This plate closes the right wheel well in a robot vacuum's floor and carries the hinged drive arm. X runs outboard from its straight inner edge, Y from the axle line, Z up from the floor face.

- Robot bosses, 8 across: (5.8, 31.6, 6.8), (11.8, 66, 8.3), (66.3, 56.9, 17.3).
- Hinge along X at Y 58.5, Z 8.5. Arm barrel X 36.2 to 51.8; steel pin, knurled neck 3.4 inboard, tip 3.
- Hinge load 360 N, 240 of it inboard.
- Arm stops: finger, 16 N, at (42.7, 40.5, 2); heel, 263 N, 20 from the hinge at (44, 71.4, 23.8).
- Spring, 9 across, X 17 to 31.6; its leg presses 25 N at X 17.7, sloping 50° up from the hinge toward the rear.
- Tyre and gearbox pass the floor: X 26 to 61, Y up to 36.
- Arm behind the plate, nearest the floor with the wheel out: gearbox, X 44 to 61, with rounds 24.4 across at Y 36, Z 19.6; 28.4 across at Y 46.2, Z 26; and 6.6 across at Y 50.3, Z 10.8. The motor's collar carries the 28.4 round on to X 27, and the motor, 24.4 across, goes on to X 13.2. With the wheel pushed in, 24° about the hinge, the arm is nearest the rear: the motor's axis is then at Y 54.4, Z 29.5.
- Brush: radius 28 at (23.5, 93.6), 2.5 deep.
- Room: 160 from the robot's centre (X −76).

Indoor use; 200,000 a year.

The brief asks for a floor panel that is also a hinge bracket. At 200,000 a year that is one ABS moulding with a 2 mm skin. It draws along Z, and slides form the hinge bores.

Two lugs 4 mm thick hold the pin. The inner bore is 3.35, to grip the knurled neck, and the outer is 3.1, so the tip slides in. The inner lug sees 240 / (3.4 × 4) = 18 MPa.

The heel's 263 N goes into a 2.2 mm back wall with three gussets on its hinge side. The wall's end is bevelled on a plane through the hinge axis, so the heel lands flat. A notch in the same wall seats the spring's leg, with its own gusset beside it.

Ribs 1.4 mm thick tie lugs and wall to the screw seats. A scoop 3.8 deep clears the brush. The outboard edge drops to a flange, with a round ear about the third screw that reaches 158.4 mm from the robot's centre.

The model, in FreeCAD:

```python
"""Right cover, drawn floor face up: Z here is the brief's Z with its sign changed.

Points in the arm's plane, such as HINGE, are (Y, height over the axle); the axle lies at Z = -1.
"""

import math
import FreeCAD as App
import Part
from FreeCAD import Vector


def polar(radius, angle):
    return Vector(radius * math.cos(math.radians(angle)), radius * math.sin(math.radians(angle)), 0)


def heading(vector):
    return math.degrees(math.atan2(vector.y, vector.x))


def slope(angle):
    return math.tan(math.radians(angle))


DRAFT = 1
RIB_DRAFT = 0.5
PLAY = 0.1  # how far the hinge bores run past each lug face
LEAD = 0.3  # how far the free edges of the gussets and the lug's brace lean, for draft
CASE_X = 44
HINGE = Vector(58.5, -7.5, 0)
BARREL_L = 15.6
LUG_T, LUG_R, LUG_ROOT, LUG_GAP = 4, 4.2, 11, 0.2
HINGE_PIN_D = 3
HINGE_NECK_D = 3.4
HINGE_GRIP, HINGE_SLIP = 0.05, 0.1  # the pin's knurled neck in the inner lug, its tip in the outer
INNER_LUG_X, OUTER_LUG_X = (CASE_X + way * (BARREL_L / 2 + LUG_GAP + LUG_T / 2) for way in (-1, 1))
NOSE_T = 2.6
STOP_ANGLE = -50
HEEL_AT = 20
SPRING_WIRE = 1.5
SPRING_R = 3.75
SPRING_PITCH = 1.55
SPRING_COILS = 8
SPRING_LEG = 16.5
COVER_LEG = -50
ARM_LEG = -64
LEG_PLAY = 0.05
SPRING_WRAP = 360 * SPRING_COILS + 180 + ARM_LEG - COVER_LEG
SPRING_L = SPRING_PITCH * SPRING_WRAP / 360
SPRING_X = INNER_LUG_X - LUG_T / 2 - 2 * LUG_GAP - SPRING_WIRE / 2 - SPRING_L  # the cover's leg
COVER_TIP = HINGE + polar(SPRING_R, COVER_LEG + 90) + polar(SPRING_LEG, COVER_LEG)
COVER_TOP, COVER_WALL, COVER_DEPTH, COVER_EDGE = 1, 2, 26, 0.8  # COVER_TOP: the field's height over the axle
RIM_ROUND, MOUTH_ROUND = 0.6, 0.3  # the cover's rim, and the mouths of the counterbores in its field
TAB_Y, NOTCH_X, NOTCH_Y, STEP_X, STEP_Y, BACK_Y = 25.5, 24, 37.3, 62, 43, 72.6
TAB_CORNER, BACK_CORNER, NOTCH_CORNER, SMALL_CORNER = 8.5, 5.5, 1.5, 0.8
ROBOT = Vector(-76, 0, 0)  # the robot's centre: facet and flange are round about it
CREASE_R, FACET_R, FLANGE_R, FACET_DROP, FLANGE_DROP, FLANGE_T, CREASE_BLEND = 138, 150, 155, 7.5, 12.5, 1.6, 4
SCOOP, SCOOP_R, SCOOP_DEPTH, SCOOP_ANGLE, SCOOP_BLEND, CREST_BLEND = Vector(23.5, 93.6, 0), 33, 3.8, 36, 13, 2.5
EAR_ANGLE, EAR_AT, EAR_R, EAR_HOLE_AT = 21.8, 151, 7.2, 153.3
EAR, EAR_HOLE = ROBOT + polar(EAR_AT, EAR_ANGLE), ROBOT + polar(EAR_HOLE_AT, EAR_ANGLE)
RELIEF, RELIEF_R = ROBOT + polar(151.8, 24.3), 3.2
MOUNT_HOLE_D = 3
MOUNT_FLOOR, MOUNT_WALL, HOST_BOSS_D = 1.8, 1.8, 8.4  # free for the robot's screw bosses, 8 across and 9 high
MOUNTS = ((Vector(5.8, 31.6, 0), 6.3, 5), (Vector(11.8, 66, 0), 6.3, 6.5), (EAR_HOLE, 5.7, FLANGE_DROP + 3))  # place, counterbore, seat's depth
COVER_RIB, RIB_PAIR = 1.4, 5.6
LOW_RIB, LEG_RIB, DEEP_RIB = 6.7, 8.2, 10.5  # depths from the field, over the gearbox, the spring's leg and the motor
FRONT_RIB_Y, MIDDLE_RIB_Y, CROSS_RIB_Y = 45.8, 52.4, 65.5
EAR_RIB_X, NOSE_RIB_X, RIB_START_Y = 65, CASE_X - NOSE_T - 1.3, NOTCH_Y + 2
WALL_Y, WALL_T, WALL_START, WALL_DEPTH, STOP_DEPTH = 71.4, 2.2, 14, 19.5, 24.4  # the back wall, with the spring's notch and the stop
WALL_FOOT_X = 10  # the wall's end slopes out to here, and joins the screw boss
GUSSETS, GUSSET_PITCH, GUSSET_T, GUSSET_Y = 3, 5, 1.8, 63.2
LEG_GUSSET_X, LEG_GUSSET_Y = SPRING_X + SPRING_WIRE + GUSSET_T / 2, 63.8  # beside the spring's notch, behind its coils
COVER_RIBS = (  # from, to and depth: a grid that leads the hinge's and the stops' loads to the three screws
    (MOUNTS[0][0] + polar(RIB_PAIR / 2, -60), Vector(INNER_LUG_X, FRONT_RIB_Y, 0), DEEP_RIB),
    (MOUNTS[0][0] + polar(RIB_PAIR / 2, 120), Vector(INNER_LUG_X, MIDDLE_RIB_Y, 0), DEEP_RIB),
    (MOUNTS[1][0], Vector(INNER_LUG_X, CROSS_RIB_Y, 0), LEG_RIB),
    (MOUNTS[1][0], Vector(WALL_START + 1, WALL_Y, 0), DEEP_RIB),
    (Vector(INNER_LUG_X, FRONT_RIB_Y, 0), Vector(EAR_RIB_X, FRONT_RIB_Y, 0), DEEP_RIB),
    (Vector(INNER_LUG_X, MIDDLE_RIB_Y, 0), Vector(EAR_RIB_X, MIDDLE_RIB_Y, 0), LOW_RIB),
    (Vector(INNER_LUG_X, CROSS_RIB_Y, 0), Vector(OUTER_LUG_X, CROSS_RIB_Y, 0), DEEP_RIB),
    (Vector(NOSE_RIB_X, RIB_START_Y, 0), Vector(NOSE_RIB_X, MIDDLE_RIB_Y, 0), DEEP_RIB),
    (Vector(OUTER_LUG_X, RIB_START_Y, 0), Vector(OUTER_LUG_X, HINGE.x, 0), LOW_RIB),
)


def outline(*corners):
    """A closed wire through corners, each a point or an arc's (start, middle, end)."""
    corners = [corner if isinstance(corner, tuple) else (corner,) for corner in corners]
    edges = []
    for corner, following in zip(corners, corners[1:] + corners[:1]):
        if len(corner) == 3:
            edges.append(Part.Arc(*corner).toShape())
        if (following[0] - corner[-1]).Length > 1e-6:
            edges.append(Part.LineSegment(corner[-1], following[0]).toShape())
    return Part.Wire(edges)


def crossing(shape, a, b):
    """The edges of a shape along which the surfaces of solids a and b cross."""
    found = []
    for edge in shape.Edges:
        middle = Part.Vertex(edge.valueAt((edge.FirstParameter + edge.LastParameter) / 2))
        if all(middle.distToShape(solid.Shells[0])[0] < 1e-3 for solid in (a, b)):
            found.append(edge)
    return found


def peg(at, z0, z1, d, draft=DRAFT):
    """A boss or a cored hole, d across at z0, that narrows toward z1."""
    height, foot, way = abs(z1 - z0), Vector(at.x, at.y, z0), Vector(0, 0, z1 - z0)
    if draft:
        return Part.makeCone(d / 2, d / 2 - height * slope(draft), height, foot, way)
    return Part.makeCylinder(d / 2, height, foot, way)


def turned(points, blends, centre):
    """A solid of revolution through (radius, z) points about an upright axis; blends are (point's number, radius)."""
    points = [Vector(r, 0, z) for r, z in points]
    corners = list(points)
    for number, radius in blends:
        corner = points[number]
        back = (points[number - 1] - corner).normalize()
        ahead = (points[number + 1] - corner).normalize()
        half = back.getAngle(ahead) / 2
        reach = radius / math.tan(half)
        middle = corner + (back + ahead).normalize() * (radius / math.sin(half) - radius)
        corners[number] = (corner + back * reach, middle, corner + ahead * reach)
    solid = Part.Face(outline(*corners)).revolve(Vector(0, 0, 0), Vector(0, 0, 1), 360)
    return solid.translated(centre)


def strut(a, b, width, depth):
    along = (b - a).normalize()
    side = Vector(-along.y, along.x, 0)
    wires = []
    for z in (0, depth):
        r = width / 2 - z * slope(RIB_DRAFT)
        wire = outline((b - side * r, b + along * r, b + side * r), (a + side * r, a - along * r, a - side * r))
        wires.append(wire.translated(Vector(0, 0, -z)))
    return Part.makeLoft(wires, True, True)


def scoop(under=0):
    """The dish that clears the side brush; under: the same face, one wall lower."""
    floor, rise = -SCOOP_DEPTH - under, slope(SCOOP_ANGLE)
    foot = SCOOP_R - SCOOP_DEPTH / rise + under * slope(SCOOP_ANGLE / 2)
    return turned([(0, floor), (foot, floor), (foot + (2 - floor) / rise, 2), (0, 2)], [(1, SCOOP_BLEND + under)], SCOOP)


def cover_plan(z):
    """The cover's drafted plan at height z."""
    grow, step = -z * slope(DRAFT), COVER_DEPTH * slope(DRAFT)
    front = math.degrees(math.asin((STEP_Y + NOTCH_CORNER) / (FLANGE_R - NOTCH_CORNER)))
    back = math.degrees(math.asin((BACK_Y - SMALL_CORNER) / (FLANGE_R - SMALL_CORNER)))
    # the hollow rounds between flange and ear
    far, near = FLANGE_R + NOTCH_CORNER, EAR_R + NOTCH_CORNER
    spread = math.degrees(math.acos((EAR_AT ** 2 + far ** 2 - near ** 2) / (2 * EAR_AT * far)))
    low, high = EAR_ANGLE - spread, EAR_ANGLE + spread
    low_dip, high_dip = ROBOT + polar(far, low), ROBOT + polar(far, high)
    ear_low, ear_high = heading(low_dip - EAR), heading(high_dip - EAR)
    arcs = (  # centre, radius (negative in a hollow corner), and the outward normal's first and last angle
        (Vector(TAB_CORNER, TAB_Y + TAB_CORNER, 0), TAB_CORNER, 180, 270),
        (Vector(NOTCH_X - SMALL_CORNER, TAB_Y + SMALL_CORNER, 0), SMALL_CORNER, -90, 0),
        (Vector(NOTCH_X + NOTCH_CORNER, NOTCH_Y - NOTCH_CORNER, 0), -NOTCH_CORNER, 0, -90),
        (Vector(STEP_X - SMALL_CORNER, NOTCH_Y + SMALL_CORNER, 0), SMALL_CORNER, -90, 0),
        (Vector(STEP_X + step, STEP_Y - step, 0), -step, 0, -90),  # sharp at COVER_DEPTH, rounder toward the field
        (ROBOT + polar(FLANGE_R - NOTCH_CORNER, front), NOTCH_CORNER, -90, front),
        (ROBOT, FLANGE_R, front, low),
        (low_dip, -NOTCH_CORNER, low, ear_low),
        (EAR, EAR_R, ear_low, ear_high),
        (high_dip, -NOTCH_CORNER, ear_high, high),
        (ROBOT, FLANGE_R, high, back),
        (ROBOT + polar(FLANGE_R - SMALL_CORNER, back), SMALL_CORNER, back, 90),
        (Vector(BACK_CORNER, BACK_Y - BACK_CORNER, 0), BACK_CORNER, 90, 180),
    )
    corners = []
    for centre, radius, start, end in arcs:
        corners.append(tuple(centre + polar(radius + grow, angle) for angle in (start, (start + end) / 2, end)))
    return outline(*corners).translated(Vector(0, 0, z))


def cover_skin():
    """The cover's outside, as one solid."""
    lean = (FLANGE_DROP - FACET_DROP) * slope(3)
    body = turned([(0, 0), (CREASE_R, 0), (FACET_R, -FACET_DROP), (FACET_R + lean, -FLANGE_DROP), (FLANGE_R + 20, -FLANGE_DROP), (FLANGE_R + 20, -COVER_DEPTH), (0, -COVER_DEPTH)], [(1, CREASE_BLEND), (2, COVER_EDGE)], ROBOT)
    dish = scoop()
    skin = body.cut(dish)
    top = skin.makeFillet(CREST_BLEND, crossing(skin, dish, body))
    sides = Part.makeLoft([cover_plan(1 - COVER_DEPTH), cover_plan(0.5)], True, True)
    skin = top.common(sides)
    rim = [edge for edge in crossing(skin, sides, top) if edge.CenterOfMass.z > -FLANGE_DROP - FLANGE_T]
    skin = skin.makeFillet(RIM_ROUND, rim)
    return skin.cut(peg(RELIEF, -FLANGE_DROP + 0.6, 0, 2 * RELIEF_R, -DRAFT))


def across(x, point):
    """A point of the arm's plane in the cover's frame, x from its straight edge."""
    return Vector(x, point.x, point.y - COVER_TOP)


def on_lug(point, way):
    """Where a line from this point touches the round of a hinge lug."""
    ray = point - HINGE
    return HINGE + polar(LUG_R, heading(ray) + way * math.degrees(math.acos(LUG_R / ray.Length)))


def hanger(x, thickness, points, eye=0):
    """A drafted plate that hangs from the cover, through points in the arm's plane, and round the hinge if it has an eye."""
    depth = COVER_TOP - HINGE.y
    root, tip = (thickness / 2 + (depth - z) * slope(RIB_DRAFT) for z in (0, COVER_DEPTH))
    corners = [across(x - thickness, point) for point in points]
    if eye:  # the last two points are joined round the hinge
        corners[-2:] = [(corners[-2], across(x - thickness, HINGE - Vector(0, eye, 0)), corners[-1])]
    plate = Part.Face(outline(*corners)).extrude(Vector(2 * thickness, 0, 0))
    section = outline(Vector(x - tip, 0, -COVER_DEPTH), Vector(x + tip, 0, -COVER_DEPTH), Vector(x + root, 0, 0), Vector(x - root, 0, 0))
    return plate.common(Part.Face(section).extrude(Vector(0, BACK_Y, 0)))


def back_wall(start, depth):
    """A drafted wall from x = start to the outer lug."""
    wires = []
    for z in (0, depth):
        inset = z * slope(RIB_DRAFT)
        x0, x1 = start + inset, OUTER_LUG_X + LUG_T / 2 - inset
        y0, y1 = WALL_Y - WALL_T / 2 + inset, WALL_Y + WALL_T / 2 - inset
        wires.append(outline(Vector(x0, y0, -z), Vector(x1, y0, -z), Vector(x1, y1, -z), Vector(x0, y1, -z)))
    return Part.makeLoft(wires, True, True)


def hinge_bracket():
    """Two lugs braced to a back wall, whose bevelled end is the stop; a gusseted notch in it seats the spring's leg."""
    front, back, top = (Vector(y, COVER_TOP, 0) for y in (HINGE.x - LUG_ROOT / 2, HINGE.x + LUG_ROOT / 2, WALL_Y))
    tip, foot = (Vector(y, HINGE.y + (y - HINGE.x) * slope(STOP_ANGLE), 0) for y in (WALL_Y, GUSSET_Y))
    toe = Vector(FRONT_RIB_Y, COVER_TOP - DEEP_RIB, 0)
    over = Vector(HINGE.x, COVER_TOP, 0)
    below = Vector(0, 1, 0)
    notch, mouth = SPRING_WIRE / 2 + LEG_PLAY, 2 * SPRING_WIRE

    bracket = back_wall(WALL_FOOT_X, WALL_DEPTH).fuse(back_wall(INNER_LUG_X - LUG_T / 2, STOP_DEPTH)).removeSplitter()
    y = WALL_Y - WALL_T
    end = outline(Vector(WALL_FOOT_X, y, -DEEP_RIB), Vector(WALL_FOOT_X, y, -WALL_DEPTH), Vector(WALL_START, y, -WALL_DEPTH))
    bracket = bracket.cut(Part.Face(end).extrude(Vector(0, 2 * WALL_T, 0)))

    gussets = [hanger(LEG_GUSSET_X, GUSSET_T, (top, Vector(LEG_GUSSET_Y - LEAD, COVER_TOP, 0), Vector(LEG_GUSSET_Y, COVER_TOP - LEG_RIB, 0), Vector(WALL_Y, COVER_TOP - WALL_DEPTH, 0)))]
    for k in range(GUSSETS):
        gussets.append(hanger(CASE_X + GUSSET_PITCH * (k - (GUSSETS - 1) / 2), GUSSET_T, (top, Vector(GUSSET_Y - LEAD, COVER_TOP, 0), foot - below, tip - below)))
    for gusset in gussets:
        bracket = bracket.fuse(gusset).removeSplitter()

    swing = outline(*(across(0, point) for point in (HINGE, HINGE + polar(2 * HEEL_AT, -90), HINGE + polar(2 * HEEL_AT, STOP_ANGLE))))
    bracket = bracket.cut(Part.Face(swing).extrude(Vector(2 * CASE_X, 0, 0)))

    leg = polar(1, COVER_LEG)
    along, down, side = Vector(0, leg.x, leg.y), Vector(0, leg.y, -leg.x), Vector(1, 0, 0)
    seat = across(SPRING_X, COVER_TIP) + down * LEG_PLAY - along * (3 * WALL_T)
    flare = notch + mouth * slope(5)
    slot = outline(
        (seat - side * notch, seat - down * notch, seat + side * notch),
        seat + side * flare + down * mouth,
        seat - side * flare + down * mouth,
    )
    bracket = bracket.cut(Part.Face(slot).extrude(along * (6 * WALL_T)))

    for x in (INNER_LUG_X, OUTER_LUG_X):
        bracket = bracket.fuse(hanger(x, LUG_T, (back, front, on_lug(front, 1), on_lug(back, -1)), LUG_R)).removeSplitter()
        bracket = bracket.fuse(hanger(x, WALL_T, (top, over, HINGE, on_lug(tip, -1), tip))).removeSplitter()
    brace = hanger(INNER_LUG_X, WALL_T, (over, Vector(toe.x - LEAD, COVER_TOP, 0), toe, HINGE - Vector(0, LUG_R, 0)))
    return bracket.fuse(brace).removeSplitter()


def cover_room():
    """All that lies under the cover's inner face."""
    facet = math.degrees(math.atan2(FACET_DROP, FACET_R - CREASE_R))
    crease, wall = CREASE_R - COVER_WALL * slope(facet / 2), FACET_R - COVER_WALL
    drop, under = COVER_WALL + (wall - crease) * slope(facet), FLANGE_DROP + FLANGE_T
    room = turned([(0, -COVER_WALL), (crease, -COVER_WALL), (wall, -drop), (wall + (under - drop) * slope(3), -under), (FLANGE_R + 40, -under), (FLANGE_R + 40, -2 * COVER_DEPTH), (0, -2 * COVER_DEPTH)], [(1, CREASE_BLEND - COVER_WALL)], ROBOT)
    return room.cut(scoop(COVER_WALL))


def cover_bores():
    """The hinge's bores, across the draw."""
    lugs = ((INNER_LUG_X, HINGE_NECK_D - HINGE_GRIP), (OUTER_LUG_X, HINGE_PIN_D + HINGE_SLIP))
    return [Part.makeCylinder(d / 2, LUG_T + 2 * PLAY, across(x - LUG_T / 2 - PLAY, HINGE), Vector(1, 0, 0)) for x, d in lugs]


def make_right_cover():
    beneath = None
    for start, end, depth in COVER_RIBS:
        rib = strut(start, end, COVER_RIB, depth)
        beneath = beneath.fuse(rib).removeSplitter() if beneath else rib
    for at, _, depth in MOUNTS[:2]:  # the ribs rise gently from the screw seats
        beneath = beneath.cut(peg(at, -depth - MOUNT_FLOOR, -DEEP_RIB, HOST_BOSS_D, -50))
    beneath = beneath.fuse(hinge_bracket()).removeSplitter()
    for at, seat_d, depth in MOUNTS:
        top = -FLANGE_DROP - FLANGE_T / 2 if at is EAR_HOLE else -COVER_WALL / 2
        beneath = beneath.fuse(peg(at, top, -depth - MOUNT_FLOOR, seat_d + 2 * MOUNT_WALL, DRAFT)).removeSplitter()
        beneath = beneath.cut(peg(at, -depth - MOUNT_FLOOR, -COVER_DEPTH, HOST_BOSS_D, -DRAFT))

    # hollow the skin, but leave the ribs, bracket and bosses standing
    cover = cover_skin().cut(cover_room().cut(beneath)).removeSplitter()
    for at, seat_d, depth in MOUNTS:
        seat = peg(at, -depth, 1, seat_d, -DRAFT)
        bored = cover.cut(seat)
        if at is not EAR_HOLE:
            bored = bored.makeFillet(MOUTH_ROUND, crossing(bored, seat, cover))
        cover = bored.cut(peg(at, -depth, -depth - MOUNT_FLOOR, MOUNT_HOLE_D, 0))
    for bore in cover_bores():
        cover = cover.cut(bore)
    return cover.removeSplitter()


result = make_right_cover()
Part.show(result)
```
